Wanted: the long link of a robot arm, from shoulder to elbow, 1,000 a year. The origin lies on the shoulder axis (y); the elbow axis is parallel, at z = 390. Both drives enter from +y.

- Shoulder: Ø110 spigot from y = −21.5 to −36, eleven radial M4 at y = −29.5, 28° apart, gap centred on +z. Its Ø99 hub reaches y = −72.
- Elbow: Ø90 spigot from y = −9.5 to −24, eight M4 at y = −17.5, 40° apart, gap centred on −z. Its Ø82 rear reaches y = −87, its cable ties −112.
- Spigots stop at their inner ends. The elbow's cover ring clamps on Ø98. The shoulder's is clamped to the neighbouring link, and this link's Ø118 collar turns inside it, 0.4 mm clear all round.
- 3 mm gauge pins enter on the screw lines: 14° above +x at the shoulder, 39° above −x at the elbow.

When the base swings the stretched arm, up to 200 N m bends this link sideways, toward y. A cable runs inside.

Both mouths face the same way, so the link is a hollow C that leaves one drive, runs along and turns back to the other. Milling can't reach that inside. It is investment cast in A356 with 4 mm walls, and its seats are machined afterwards.

Just past the shoulder mouth, near z = 100, the section flattens to about 112 × 55 mm; by mid-length it has filled out to about 112 × 100 mm. The sideways load bends this curved, flat tube in its own plane. It tries to go more oval, and the stress gathers along its two edges. There the wall swells inward to as much as 12 mm in a round cheek, while the outside stays smooth. I estimate under 60 MPa, to be confirmed by test. Thickening the whole wall would add mass where it does little.

The collars are 4 mm thick round seats of Ø110 and Ø90, which sinks the M4 heads flush. Lips 2 mm high stop the spigots, and each collar has one 3 mm gauge hole.

The model, in build123d:

```python
"""Upper arm."""

import math
from dataclasses import dataclass, replace
from functools import cache
from build123d import *

SHOULDER_HEIGHT, UPPER_ARM, ELBOW_OFFSET, FOREARM, FLANGE_REACH = 364, 390, 150, 426, 90
SHOULDER_ROWS = (  # y, z, y, z, half width
    (-61, -186, 61, -186, 61), (-61, -168, 61, -174, 61), (-61, -135, 60, -150, 61), (-64, -98, 61, -124, 61), (-30, -90, 81, -97, 59),
    (22, -86, 108, -57, 56), (38, -68, 121, 4, 57), (28, -61, 96, 60, 61), (13, -61, 34, 61, 61), (0, -61, 0, 61, 61))
UPPER_ARM_ROWS = (  # y, z, y, z, half width
    (-36, 61, -36, -61, 61), (-48, 61, -83, -61, 61), (-64, 61, -145, -38, 62), (-66, 75, -119, 32, 60), (-39, 104, -83, 103, 55),
    (28, 141, -70, 160, 56), (30, 209, -70, 229, 56), (33, 255, -78, 275, 54), (12, 278, -110, 314, 50), (-22, 296, -143, 348, 52),
    (-52, 328, -145, 406, 55), (-43, 339, -104, 442, 54), (-33, 339, -50, 441, 51), (-24, 339, -24, 441, 51))
ELBOW_ROWS = (  # x, y, z, x, y, z, half width, lean of the width
    (24, 12, 45, -24, 12, -45, 51, 62), (24, 24, 45, -24, 36, -45, 51, 62), (24, 40, 45, -28, 93, -51, 54, 62), (32, 47, 53, -7, 100, 7, 52, 62),
    (40, 24, 63, 23, 84, 59, 48, 59), (54, -15, 81, 45, 68, 88, 44, 60), (63, -43, 114, 59, 51, 120, 51, 57), (87, -53, 143, 78, 44, 157, 62, 41),
    (120, -50, 147, 113, 46, 154, 50, 16), (139, -46, 150, 139, 46, 150, 46, 0), (150, -46, 150, 150, 46, 150, 46, 0))
FOREARM_ROWS = (  # x, y, x, y, half width
    (-240, -46, -240, 46, 46), (-222, -46, -224, 46, 46), (-165, -39, -180, 42, 43), (-87, -36, -137, 48, 42), (-75, 14, -100, 82, 37),
    (-66, 78, -54, 130, 34), (-48, 94, 10, 154, 38), (-40, 84, 42, 143, 40), (-40, 72, 40, 96, 40), (-40, 57.5, 40, 57.5, 40))
THICK_WALL, THIN_WALL = 4, 3.5
CHEEKS = {"upper arm": (12, 0, 4.5), "elbow": (8, 1, 4)}
NECK_LEAN = 62
BASE_SPLIT, SHOULDER_SPLIT, ELBOW_SPLIT, FOREARM_SPLIT, WRIST_SPLIT, FLANGE_SPLIT = 160, -18, -6, 168, 54, -52
GAP, SCREW_LINE, SEAT_END = 3.5, 11.5, 18
COLLAR_WALL, LIP, LIP_LENGTH, LIP_TAPER = 4, 2, 2.5, 6
LEAD_IN = 0.5
SCREW_SINK = 0.1
INDEX_HOLE, INDEX_ANGLES = 3, ((0, 0), (104, 284), (129, 129 + NECK_LEAN), (350, 260), (240, 240), (240, 240))
WRIST = 84
WRIST_BARREL = 80
FLANGE = 78
CLEAR = {2: 2.4, 2.5: 2.9, 3: 3.4, 4: 4.5, 5: 5.5, 6: 6.6, 8: 9}
COUNTERSINK = 2.24  # ISO 10642, times the thread


@dataclass(eq=False)
class Size:
    """One size of joint module. z = 0 is the middle of the ring, and +z the output side."""

    name: int  # size of the strain wave gear
    seat: float  # diameter in the link's mouth
    collar_screw: float
    collar_angles: range  # they leave out the link's throat, and so clock the module
    gear: float  # bore of the housing, and outside of bearing plate, spacer and output bearing
    gear_circle: float  # of the bearing plate's and the output bearing's screws
    gear_screw: tuple  # thread, count
    gear_lengths: tuple  # of the screws of bearing plate, circular spline and output bearing
    spline: tuple
    spline_pilot: tuple  # diameter and length, on the side toward the cup's boss
    cup: float
    cup_length: float  # from its mounting face to the far face of the circular spline
    boss: tuple  # of the cup: outside, thickness, bore
    cup_circle: float
    cup_screw: tuple  # thread, length, count
    crown: float  # of the hub, where it passes the lip of its link
    hub_circle: float
    hub_screw: tuple  # thread, length, count
    hub_web: float  # under the heads of its screws
    set_screw: tuple  # thread and length, in the wave generator's hub; it takes the play out of the flat
    groove: tuple  # DIN 471, in front of the wave generator: diameter, width
    circlip: tuple  # DIN 471: thickness, lug, back, hole
    race: float  # pitch circle of the crossed rollers
    race_nose: float  # the inner ring stands out by this, and centres the hub
    race_z: float  # rear face of the crossed roller bearing
    race_width: float
    stator: float
    stack: float
    end_turn: float
    rotor: float
    bearing: tuple  # number, bore, outside, width
    seal: tuple  # outside, width
    tube: float
    v_ring: tuple  # form A: height, fitted width
    brake: tuple  # diameter, length, screw circle, thread, screw length
    pillar: float
    encoder: float
    board: tuple  # outside, hole
    lead_hole: float
    ahead: float = 0  # motor and gear lie further toward the output by this, in a housing and a hub of their own

    def __post_init__(self):
        self.label, self.race_z = f"{self.name} forward" if self.ahead else f"{self.name}", self.race_z + self.ahead
        self.shell = self.seat + 2 * (COLLAR_WALL + 2)
        self.journal, self.shaft_end, self.rotor_bore = self.bearing[1], self.bearing[1] - 1, self.bearing[1] + 3
        self.race_top = self.race_z + self.race_width
        self.hub_face = self.race_top + self.race_nose
        self.hub_seat = self.hub_face + self.hub_web
        self.hub_top = max(self.hub_seat, SEAT_END + self.ahead)
        self.cup_end = self.race_z - self.cup_length
        self.spline_top = self.cup_end + self.spline[3]
        self.generator_top = self.spline_top - 0.5 + 1.6 * self.set_screw[0]
        self.nose = self.generator_top + self.groove[1] + GROOVE_EDGE
        self.floor = self.cup_end - self.bearing[3] - self.seal[1]
        self.front_bearing = self.floor - PLATE_BOSS
        self.gear_grip = 1.5 * self.gear_screw[0] + 0.5
        self.plate_seat = self.floor - self.gear_grip + self.gear_lengths[0]
        self.spline_seat = self.cup_end - self.gear_grip + self.gear_lengths[1]
        self.race_seat = self.race_top - self.gear_screw[0]
        self.race_grip = self.race_z - self.race_seat + self.gear_lengths[2]
        self.stack_top = self.floor - 1 - self.end_turn
        self.stack_end = self.stack_top - self.stack
        self.wall = self.stack_end - self.end_turn - 1
        self.lead_z = self.wall + self.lead_hole / 2 + 0.3
        self.back = self.wall - self.bearing[3] - 2
        self.tail = max(self.stator + 7, self.brake[0])
        self.brake_grip = 1.5 * self.brake[3]
        self.brake_seat = self.back + self.brake_grip - self.brake[4]
        self.brake_end = self.back - self.brake[1]
        self.board_z = self.brake_end - self.pillar


PLATE_BOSS = 1
GROOVE_EDGE = 1.7  # of shaft beyond the circlip's groove, DIN 471
SIZE_25 = Size(25, seat=110, collar_screw=4, collar_angles=range(40, 321, 28), gear=90, gear_circle=81, gear_screw=(4, 16), gear_lengths=(12, 25, 20),
               spline=(85, 75, 16, 10), spline_pilot=(67, 3), cup=62, cup_length=34, boss=(40, 3, 20), cup_circle=30, cup_screw=(6, 12, 8),
               crown=99, hub_circle=55, hub_screw=(5, 16, 12), hub_web=8, set_screw=(4, 6), groove=(22.9, 1.3), circlip=(1.2, 4.4, 3, 2),
               race=68, race_nose=3, race_z=27, race_width=16, stator=70, stack=26, end_turn=4, rotor=42, bearing=(6805, 25, 37, 7),
               seal=(32, 4), tube=14, v_ring=(3, 4.5), brake=(71, 19, 65, 3, 12), pillar=6, encoder=34, board=(90, 18), lead_hole=6)
SIZE_20 = Size(20, seat=90, collar_screw=4, collar_angles=range(40, 321, 40), gear=76, gear_circle=68, gear_screw=(3, 16), gear_lengths=(12, 20, 16),
               spline=(70, 62, 16, 7.5), spline_pilot=(54, 3), cup=50, cup_length=29, boss=(32, 3, 16), cup_circle=24, cup_screw=(5, 10, 8),
               crown=85, hub_circle=44, hub_screw=(4, 12, 12), hub_web=6, set_screw=(3, 5), groove=(18, 1.3), circlip=(1.2, 3.9, 2.5, 2),
               race=56, race_nose=3, race_z=22, race_width=14, stator=60, stack=20, end_turn=4, rotor=35, bearing=(6804, 20, 32, 7),
               seal=(26, 4), tube=10, v_ring=(3, 4.5), brake=(58, 16, 52, 3, 12), pillar=6, encoder=34, board=(82, 16), lead_hole=6)
SIZE_17 = Size(17, seat=80, collar_screw=3, collar_angles=range(40, 321, 40), gear=66, gear_circle=58, gear_screw=(3, 8), gear_lengths=(8, 20, 16),
               spline=(60, 54, 16, 6.5), spline_pilot=(48, 2.5), cup=43, cup_length=26.5, boss=(27.2, 3, 10), cup_circle=19, cup_screw=(5, 10, 6),
               crown=75, hub_circle=37, hub_screw=(4, 12, 8), hub_web=6, set_screw=(3, 5), groove=(15.2, 1.1), circlip=(1, 3.7, 2.2, 1.7),
               race=48, race_nose=3, race_z=19.5, race_width=13, stator=50, stack=14, end_turn=4, rotor=30, bearing=(6803, 17, 26, 5),
               seal=(23, 3), tube=8, v_ring=(2, 3), brake=(58, 12, 52, 3, 12), pillar=6, encoder=34, board=(72, 14), lead_hole=6)
SIZE_14 = Size(14, seat=70, collar_screw=3, collar_angles=range(30, 331, 60), gear=56, gear_circle=48, gear_screw=(3, 8), gear_lengths=(8, 16, 16),
               spline=(50, 44, 8, 6), spline_pilot=(38, 2), cup=35, cup_length=23.5, boss=(23, 2.4, 11), cup_circle=17, cup_screw=(4, 8, 6),
               crown=63, hub_circle=28, hub_screw=(3, 8, 8), hub_web=2.5, set_screw=(3, 5), groove=(13.4, 1.1), circlip=(1, 3.5, 2.1, 1.7),
               race=38, race_nose=1.5, race_z=0, race_width=11, stator=42, stack=10, end_turn=3, rotor=26, bearing=(6802, 15, 24, 5),
               seal=(21, 3), tube=8, v_ring=(2, 3), brake=(47, 9, 41, 2.5, 10), pillar=6, encoder=24, board=(58, 12), lead_hole=4)
SIZE_14_FORWARD = replace(SIZE_14, ahead=4.5)  # for J5, where the forearm ends close behind the driver
LINKS = ("base", "shoulder", "upper arm", "elbow", "forearm", "wrist", "flange")
FLIP = Rot(180, 0, 0)


def frame(origin, x, z):
    return Plane(origin, x_dir=x, z_dir=z).location


def polar(radius, angle, z=0):
    return Vector(radius * math.cos(math.radians(angle)), radius * math.sin(math.radians(angle)), z)


NECK = polar(1, NECK_LEAN)
JOINTS = (
    (SIZE_25, Pos(0, 0, BASE_SPLIT) * Rot(0, 0, 90), Pos(0, 0, BASE_SPLIT - SHOULDER_HEIGHT) * Rot(0, 0, 90)),
    (SIZE_25, frame((0, SHOULDER_SPLIT, 0), (0, 0, -1), (0, -1, 0)), frame((0, SHOULDER_SPLIT, 0), (0, 0, 1), (0, -1, 0))),
    (SIZE_20, frame((0, ELBOW_SPLIT, UPPER_ARM), (0, 0, -1), (0, 1, 0)), frame((0, ELBOW_SPLIT, 0), (NECK.X, 0, NECK.Y), (0, 1, 0))),
    (SIZE_17, frame((FOREARM_SPLIT, 0, ELBOW_OFFSET), (0, 0, -1), (1, 0, 0)), frame((FOREARM_SPLIT - FOREARM, 0, 0), (0, 1, 0), (1, 0, 0))),
    (SIZE_14_FORWARD, frame((0, WRIST_SPLIT, 0), (-1, 0, 0), (0, -1, 0)), frame((0, WRIST_SPLIT, 0), (0, 0, 1), (0, -1, 0))),
    (SIZE_14, frame((0, 0, FLANGE_SPLIT), (0, -1, 0), (0, 0, -1)), frame((0, 0, FLANGE_SPLIT + FLANGE_REACH), (0, -1, 0), (0, 0, -1))),
)


def mouths(link):
    """Size and place of each mouth of a link, with z pointing into the link."""
    k = LINKS.index(link)
    return [(s, out) for s, _, out in JOINTS[max(k - 1, 0):k]] + [(s, home * FLIP) for s, home, _ in JOINTS[k:k + 1]]


def chamfered(corners):
    """Corners (diameter, z), each with a chamfer if a third number gives one."""
    points = []
    for k, (d, z, *cut) in enumerate(corners):
        for other in (corners[k - 1], corners[(k + 1) % len(corners)]) if cut else ():
            share = cut[0] / math.hypot((other[0] - d) / 2, other[1] - z)
            points.append((d + (other[0] - d) * share, z + (other[1] - z) * share))
        points += [] if cut else [(d, z)]
    return points


def half_section(corners):
    return Face(Wire.make_polygon([(d / 2, 0, z) for d, z in chamfered(corners)]))


def radial(angles, radius, z):
    """Places round a cylinder, with z pointing outward."""
    return [Rot(0, 0, a) * Pos(radius, 0, z) * Rot(0, 90, 0) for a in angles]


def sunk_hole(thread, depth):
    """A countersunk clearance hole whose head lies at z = 0, as a tool to subtract."""
    head, clear = COUNTERSINK * thread, CLEAR[thread]
    return Solid.revolve(half_section([(0, 0.5), (head + 1, 0.5), (clear, (clear - head) / 2), (clear, -depth), (0, -depth)]), 360, Axis.Z)


def spans(link):
    """The rows of a link as throat point, back point and half-width vector."""
    if link == "elbow":
        return [(Vector(r[:3]), Vector(r[3:6]), Vector(polar(r[6], r[7]).Y, 0, -polar(r[6], r[7]).X)) for r in ELBOW_ROWS]
    if link == "forearm":
        return [(Vector(a, b, 0), Vector(c, d, 0), Vector(0, 0, w)) for a, b, c, d, w in FOREARM_ROWS]
    return [(Vector(0, a, b), Vector(0, c, d), Vector(w, 0, 0)) for a, b, c, d, w in (SHOULDER_ROWS if link == "shoulder" else UPPER_ARM_ROWS)]


@cache
def oval(link, u):
    """The section at u, on the cubic B-spline that the rows steer."""
    rows = spans(link)
    last = len(rows) - 3
    knots, k = [0, 0, 0, *range(last + 1), last, last, last], min(max(int(u), 0), last - 1)
    near = rows[k:k + 4]
    for level in (1, 2, 3):
        for j in range(3, level - 1, -1):
            t = (u - knots[k + j]) / (knots[k + j + 4 - level] - knots[k + j])
            near[j] = [a * (1 - t) + b * t for a, b in zip(near[j - 1], near[j])]
    throat, back, side = near[3]
    return (throat + back) / 2, (throat - back) / 2, side


def skin_point(link, u, angle, depth=0):
    """A point that lies depth under the skin; angle 0 is on the throat side."""
    c, s = math.cos(math.radians(angle)), math.sin(math.radians(angle))
    before, here, after = (m + a * c + b * s for m, a, b in (oval(link, u + step) for step in (-1e-4, 0, 1e-4)))
    middle, a, b = oval(link, u)
    hand = math.copysign(1, a.cross(b).dot(oval(link, u + 1e-4)[0] - middle))
    return here + (after - before).normalized().cross(b * c - a * s).normalized() * depth * hand


def wall_point(link, u, angle, depth):
    """As skin_point; under the skin it moves in toward the middle where a cheek swells."""
    thickness, first, last = CHEEKS.get(link, (0, 0, 0))
    swell = math.sin(math.pi * (u - first) / (last - first)) ** 2 if depth > 0 and first < u < last else 0
    side = math.sin(math.radians(angle))
    return skin_point(link, u, angle, depth * (1 - swell * side ** 12)) - oval(link, u)[2].normalized() * thickness * swell * side ** 3


def skin_section(link, u, depth, flat):
    """The outline at u in four arcs; a flat one slides along the skin into the plane of its oval."""
    middle, a, b = oval(link, u)

    def point(angle):
        spot, way = wall_point(link, u, angle, depth), skin_point(link, u + 0.01, angle) - skin_point(link, u - 0.01, angle)
        return spot - way * flat * ((spot - middle).dot(a.cross(b)) / way.dot(a.cross(b)))

    def arc(start, count):
        step = 90 / count
        ways = [(point(end + step / 200) - point(end - step / 200)) * 100 for end in (start, start + 90)]
        return Edge.make_spline([point(start + step * i) for i in range(count + 1)], ways, parameters=list(range(count + 1)), scale=False)

    return Wire([arc(-45, 8), arc(45, 5), arc(135, 4), arc(225, 5)])


@cache
def body(link, depth=0, span=None, steps=None):
    """The solid that lies depth under a link's skin, lofted through its sections."""
    first, last = span or (0, len(spans(link)) - 3)
    steps = steps or 6 * last
    return Solid.make_loft([skin_section(link, first + (last - first) * k / steps, depth, flat=k in (0, steps)) for k in range(steps + 1)])


def wall_of(link):
    return THICK_WALL if link in ("shoulder", "upper arm") else THIN_WALL


def collar_section(s):
    """The machined seat in a link's mouth, with the lip that the module stops on."""
    outer, lip = s.seat + 2 * COLLAR_WALL, s.seat - 2 * LIP
    return [(s.seat, GAP, LEAD_IN), (outer, GAP), (outer, SEAT_END + LIP_LENGTH + LIP_TAPER), (lip, SEAT_END + LIP_LENGTH), (lip, SEAT_END), (s.seat, SEAT_END)]


def on_collar(link, k, angles, sink=0):
    """Places on the screw line of a link's mouth k, with z pointing outward."""
    s, mouth = mouths(link)[k]
    outer = {("forearm", 1): WRIST_BARREL, ("wrist", 0): WRIST_BARREL, ("wrist", 1): WRIST, ("flange", 0): FLANGE}.get((link, k), s.seat + 2 * COLLAR_WALL)
    return [mouth * p for p in radial(angles, outer / 2 - sink, SCREW_LINE)]


def collar_screws(link):
    """Size and place of the radial screws in each mouth of a link."""
    return [(s, on_collar(link, k, s.collar_angles, SCREW_SINK)) for k, (s, _) in enumerate(mouths(link))]


def index_holes(link):
    n = LINKS.index(link)
    angles = [out for _, out in INDEX_ANGLES[max(n - 1, 0):n]] + [-home for home, _ in INDEX_ANGLES[n:n + 1]]
    return [on_collar(link, k, [angle])[0] for k, angle in enumerate(angles)]


def collar_holes(link):
    index = Solid.make_cylinder(INDEX_HOLE / 2, 9, Plane.XY.offset(-8))
    return [p * sunk_hole(s.collar_screw, 8) for s, places in collar_screws(link) for p in places] + [p * index for p in index_holes(link)]


link = "upper arm"

with BuildPart() as part:
    add(body(link))
    add(body(link, wall_of(link)), mode=Mode.SUBTRACT)
    for s, mouth in mouths(link):
        revolve(mouth * half_section(collar_section(s)), Axis(mouth))
    add(collar_holes(link), mode=Mode.SUBTRACT)

result = part.part
```
